This part is the threaded metal anchor buried in each end of a moulded insulating post that supports a busbar. Take the mouth face as datum.

- **Bolt:** M8 × 1.25. It enters 13 mm when run home bare and 8 mm, with a 0.6 mm point, through the thickest bar it is supplied for. At 15 N m it pulls 9.4 kN.
- **Bar or plate:** presses on the mouth round a 9 mm hole.
- **Post:** 34 mm across, its end face 0.1 mm below the mouth. It is moulded round the anchor at 150 °C and 100 bar. A threaded pin holds the anchor and seals against its mouth; no compound may reach the thread.
- **Opposite anchor:** coaxial, its mouth 40.2 mm away. Keep at least 6 mm of solid insulation between the two, at 12 kV impulse.

The anchor must not turn under 15 N m, nor come out under a 4.2 kN pull. Service is dry, -40 to +60 °C. Quantity: 600,000 a year.

At 600,000 a year I want one lathe set-up from bar, so the material is free-cutting brass C360.

The bore is blind, which keeps compound out. It has 13.5 mm of thread for the 13 mm bolt entry, then 1.9 mm of run-out. The 1.2 mm floor sees 0.75 × 10 × 3.4² / 1.2² = 60 MPa under moulding pressure, against a yield of about 170. Total length is 16.6 mm, which leaves 7 mm between the two anchors.

The 13 mm mouth gives 69 mm² round the bar's hole, or 136 MPa at 9.4 kN.

Outside, three bands 13.8 mm across are diamond knurled against turning. Three grooves, 1 mm wide and 1.1 mm deep, and the step behind the mouth give 149 mm² of shoulder, so a 4.2 kN pull presses on the compound with 28 MPa. The closed end has a 1 mm radius to ease the electric field.

The model, in FreeCAD:

```python
"""Insert."""

import FreeCAD as App
import Part
from FreeCAD import Vector

HEIGHT = 40
THREAD_D = 8
CORE_D = 6.8
STAND_OUT, WEB = 0.1, 7  # the web is the solid insulation between the two
MOUTH_Z = HEIGHT / 2 + STAND_OUT
INSERT_L = MOUTH_Z - WEB / 2
INSERT_D, INSERT_END_R = 13.8, 1
NECK_D, NECK_L = 13, 1.5
BANDS, BAND_L = 3, 3.5  # diamond knurled on the lathe, drawn plain
GROOVE_D, GROOVE_W = 11.6, 1
GROOVE_ENDS = [NECK_L + (k + 1) * (BAND_L + GROOVE_W) for k in range(BANDS)]
THREAD_DEPTH = 13.5  # the bolt seats on its washers even without a bar
FLOOR_T = 1.2  # bears the moulding pressure
DRILL_DEPTH = INSERT_L - FLOOR_T


def insert_blank():
    """The insert's outside, mouth at z = 0: knurled bands stop it turning, grooves stop it pulling out."""
    neck = Part.makeCylinder(NECK_D / 2, NECK_L, Vector(0, 0, -NECK_L))
    body = Part.makeCylinder(INSERT_D / 2, INSERT_L - NECK_L, Vector(0, 0, -INSERT_L))
    end_edges = [e for e in body.Edges if abs(e.CenterOfMass.z + INSERT_L) < 1e-4]
    body = body.makeFillet(INSERT_END_R, end_edges)  # eases the field in the web
    blank = neck.fuse(body).removeSplitter()
    for end in GROOVE_ENDS:
        base = Vector(0, 0, -end)
        ring = Part.makeCylinder(INSERT_D / 2 + 1, GROOVE_W, base)
        ring = ring.cut(Part.makeCylinder(GROOVE_D / 2, GROOVE_W, base))
        blank = blank.cut(ring)
    return blank


core_hole = Part.makeCylinder(CORE_D / 2, DRILL_DEPTH, Vector(0, 0, -DRILL_DEPTH))
thread_hole = Part.makeCylinder(THREAD_D / 2, THREAD_DEPTH, Vector(0, 0, -THREAD_DEPTH))

result = insert_blank().cut(core_hole).cut(thread_hole)
Part.show(result)
```
